A flashing beacon stands on the flat sheet deck of a firefighting robot, above electronics. Its cable and screws pass through the deck, and rain or a washing hose must not follow them.

Centred on the beacon:
- Beacon base: flat, 103 mm across.
- Deck: 2 mm sheet with a 10 mm cable hole in the middle.
- Three M4 screws on a 35 mm radius, 120 degrees apart, come up from below into plastic threads.
- The gap between base and deck is 2 mm when tightened.
- It should stay in place by itself while the beacon is fitted, and take up unevenness in thin sheet.
- Quantity: 60 a year.

Thin sheet and a plastic base can't be pulled hard together, so the seal has to be soft. I take self-adhesive closed-cell foam, 3 mm thick, which the 2 mm gap squeezes by a third. At about 25 kPa over 4,200 mm² that asks for only 105 N, shared by three screws.

It is a flat ring cut by laser, which needs no tool for 60 a year. The outside is 90 mm, so the foam stays 6.5 mm inside the base's edge, out of sight and out of the direct jet. The inside is 50 mm, which leaves the cable room to spread.

That makes a band 20 mm wide with the screw circle along its middle. Each 8.5 mm hole has 5.75 mm of foam on either side, so the same ring seals the screws as well as the cable.

The foam alone can't hold the 2 mm gap. An M4 screw turned to only 0.3 N m pulls with about 375 N, so the three together pull over ten times the 105 N and would crush the foam well beyond a third. A 4.5 mm hole would clear the screw but leave no room for a stop. At 8.5 mm each hole takes an aluminium spacer round its screw, 8 mm across and 2 mm long, and the screws tighten on these. The spacers drop in once the ring is stuck to the deck.

The model, in FreeCAD:

```python
"""Beacon gasket."""

import math

import FreeCAD as App
import Part
from FreeCAD import Vector

GASKET_T = 3
BEACON_SCREW_R = 35
BEACON_STOP = 8  # aluminium spacers round the M4 screws, 2 long, hold the gap


def polar(radius, angle, centre=(0, 0)):
    return centre[0] + radius * math.cos(math.radians(angle)), centre[1] + radius * math.sin(math.radians(angle))


outside = Part.makeCylinder(90 / 2, GASKET_T)
opening = Part.makeCylinder(50 / 2, GASKET_T)
screws = [polar(BEACON_SCREW_R, 120 * k) for k in range(3)]
hole = BEACON_STOP + 0.5

holes = [Part.makeCylinder(hole / 2, GASKET_T, Vector(x, y, 0)) for x, y in screws]

result = outside.cut([opening] + holes)
Part.show(result)
```
